The phenolic knob of a clockwork timer needs a core to grip the spindle. The spindle is 6.31 mm in diameter, with a flat 2.4 mm from its axis.

From the knob's rear face, the flat runs from 2.6 to 14.6 mm. The first 3 mm inside the knob belong to the timer's panel nut. The knob is 22 mm long and 21 mm across at the rear, and is moulded round your part; leave it at least 2.5 mm of wall. It has one side opening, 9 mm from the rear face, through which a service engineer loosens the core with a hex key.

Winding takes up to 0.22 N m, many times a day. Yearly need: 1,500.

Phenolic wouldn't keep a thread that is tightened hard on a flat, so the core is brass C360, turned and cross-drilled from bar. It cuts cleanly and takes a good thread.

It starts behind the nut's room and is 12 mm long, so it covers the flat to its end. The 6.35 mm bore fits the spindle closely and keeps the knob from wobbling.

One M4 hole enters from the side, 6 mm from the end. That is 9 mm from the knob's rear face, in line with the opening, and in the middle of the core. The outside diameter of 15 mm leaves 4.3 mm of thread beside the bore, about one screw diameter, and still leaves the knob 2.7 mm of wall. The outside is a plain cylinder in the drawing; a knurl is called out to key it in the phenolic.

The part in FreeCAD (millimetres):

```python
"""Knob bush. Knurled and moulded into the knob; it takes the spindle and the M4 set screw.

z = 0 is the bush's rear end, 3 mm inside the knob's rear face; z points to the knob's front.
"""

import FreeCAD as App
import Part
from FreeCAD import Vector

SPINDLE_D = 6.35  # nominal quarter inch, used for the bore; the spindle itself is 6.31
KNOB_BUSH_D = 15
KNOB_BUSH_L = 12
NUT_ROOM_H = 3
KNOB_SCREW_Z = 9


def ring(outside, inside, height):
    return Part.makeCylinder(outside / 2, height).cut(Part.makeCylinder(inside / 2, height))


bush = ring(KNOB_BUSH_D, SPINDLE_D, KNOB_BUSH_L)
bush = bush.cut(Part.makeCylinder(2, KNOB_BUSH_D, Vector(0, 0, KNOB_SCREW_Z - NUT_ROOM_H), Vector(0, -1, 0)))

result = bush
Part.show(result)
```
